This member ties together the two side walls of a stair-climbing carrier's hull, next to the pivot of its tilting deck. All positions are from the pivot axis.

- The walls' inner faces are 490 mm apart.
- Two upright lugs, 8 mm thick, stand on the member with their outer faces 33 mm in from each wall. They hold the inner ends of the pivot bolts.
- Each lug may push forward with 15 kN at pivot height.
- The floor pan's upright rear edge meets the member's underside 63 mm ahead of the axis and 87 mm below it.
- Room: from 35 to 89 mm below the axis, and from 8 to 100 mm ahead of it.
- It is welded and painted with the hull, and works in the wet.
- 200 a year.

The lugs push above the member, so it is twisted more than bent. A closed section suits that. I take 60 × 40 × 3 mm box tube in S355, lying flat, sawn square to 490 mm so that it fits between the walls.

With its centre 67 mm below the pivot, 15 kN gives 1.0 kN m of twist between each lug and its wall. The shear stress is 1.0 kN m / (2 × 57 × 37 × 3) = 79 MPa. The 15 kN also shears the tube directly, with 15 kN / (2 × 57 × 3) = 44 MPa. In the top wall the two add up to 123 MPa, against about 205 MPa at yield. Bending adds about 66 MPa, from 15 kN at 37 mm from the wall. Even if both peaks met in one place, they would come to √(66² + 3 × 123²) = 223 MPa, against 355 MPa.

The 60 mm width gives the lugs a long foot, and the 40 mm height fits the room, with 2 mm left below. A 3 mm fillet weld along the underside at each wall would stand out of the room by 1 mm. So the lower edge of both ends has a 2 mm bevel, and the seam in it is dressed flush. That seam is 2 mm thick, where the tube's wall has 3 mm. But in the bottom wall the twist and the direct shear oppose each other, so even with all of the bending the seam bears only √(66² + 3 × (79 − 44)²) × 3 / 2 = 134 MPa. The welded walls close both ends, so a 5 mm hole in the underside vents the tube during welding and coating.

The model, in CadQuery:

```python
"""Rear beam, drawn about its own middle, which lies 45 mm ahead of the pivot axis and 67 mm below it. X runs to the rear, Y up and Z across the machine."""

import cadquery as cq

WALL_Y = 245
REAR_TUBE = (60, 40, 3, 6)
VENT_D = 5
SEAM_BEVEL = 2  # along the lower edge of both ends, for a seam that is dressed flush with the underside


def tube(w, h, wall, r, length):
    bore = cq.Workplane("XY").box(w - 2 * wall, h - 2 * wall, length).edges("|Z").fillet(r - wall)
    return cq.Workplane("XY").box(w, h, length).edges("|Z").fillet(r).cut(bore)


def vent(height):
    """A vent in a tube's underside, for welding and coating."""
    return cq.Workplane("XZ", origin=(0, -height / 2, 0)).circle(VENT_D / 2).extrude(-height / 4)


width, height = REAR_TUBE[:2]
bevel = (
    cq.Workplane("YZ")
    .polyline([
        (-height / 2, WALL_Y - SEAM_BEVEL),
        (-height / 2, WALL_Y),
        (-height / 2 + SEAM_BEVEL, WALL_Y),
    ])
    .close()
    .extrude(width / 2, both=True)
)

beam = (
    tube(*REAR_TUBE, 2 * WALL_Y)
    .cut(vent(height))
    .cut(bevel)
    .cut(bevel.mirror("XY"))
)

result = beam
```
